Three places in each servo need the same small bearing, so plan for 12,000 a year. All hold a ground steel round of 2.02 mm in an aluminium seat of 4.00 mm, whose mouth is chamfered to 4.6 mm.

Two seats are blind, 1.9 mm deep. One of these steadies the end of a fixed pin, with about 250 N at stall; the other guides a gear's journal, with about 110 N. The third seat is a hole through a 1.6 mm roof and guides the same gear's lower journal; a motor pinion spins 0.8 mm below the roof. The gears' end faces run against the part, and there must be 0.3 mm between them and the aluminium. The pin and one journal enter blind, as the case is lowered over them. Speed: 895 rpm at most, with grease.

Bearing, thrust face and spacer are combined in one flanged bush, turned from brass rod. Seat and bore are finished in one chucking, so they run true to each other.

The flange is 0.3 mm thick, which sets the gap to the aluminium. It is 5 mm across because the seat's chamfer opens to 4.6 mm, and a smaller flange would find nothing to rest on. The body is 1.6 mm long below it: flush with the underside of the thin roof, and 0.3 mm clear of the floor in the blind seats.

The outside is 4.02 mm, 0.02 mm tight. The bore is sized to 2.035 mm after pressing. A 0.3 mm chamfer at the flange leads the pin and journal in when the case comes down. On the fixed pin, 250 N / (2.02 × 1.5 mm) is 83 MPa, which brass can stand because nothing turns there.

CAD program (build123d, mm):

```python
"""Pin bush."""

from build123d import *

LEAD_IN, EDGE = 0.3, 0.1
PRESS = 0.02
BUSH_FLANGE_D, BUSH_FLANGE_T = 5, 0.3
BUSH_SEAT_D = 4
BUSH_L = 1.9
BUSH_BORE = 2.035  # sized again after pressing


def turned(points):
    """Half section of a round piece, from (radius, z) corners."""
    with BuildSketch(Plane.XZ) as section:
        with BuildLine():
            Polyline(*points, close=True)
        make_face()
    return section.sketch


def barrel(diameter, length, edge=EDGE):
    """Outside of a plain round with both edges broken, upward from z = 0."""
    return [(diameter / 2 - edge, 0), (diameter / 2, edge), (diameter / 2, length - edge), (diameter / 2 - edge, length)]


def bore(diameter, length, lower=0, upper=0):
    """Inside of a ring, downward from its top, with a chamfer at either mouth."""
    r = diameter / 2
    return [*([(r + upper, length)] if upper else []), (r, length - upper), (r, lower), *([(r + lower, 0)] if lower else [])]


def bush_profile():
    """Outside of a flanged bush, upward from its thrust face."""
    return [(BUSH_FLANGE_D / 2, 0), (BUSH_FLANGE_D / 2, BUSH_FLANGE_T), ((BUSH_SEAT_D + PRESS) / 2, BUSH_FLANGE_T), *barrel(BUSH_SEAT_D + PRESS, BUSH_L, LEAD_IN)[2:]]


with BuildPart() as bush:
    revolve(turned([*bush_profile(), *bore(BUSH_BORE, BUSH_L, lower=LEAD_IN)]), Axis.Z)

result = bush.part
```
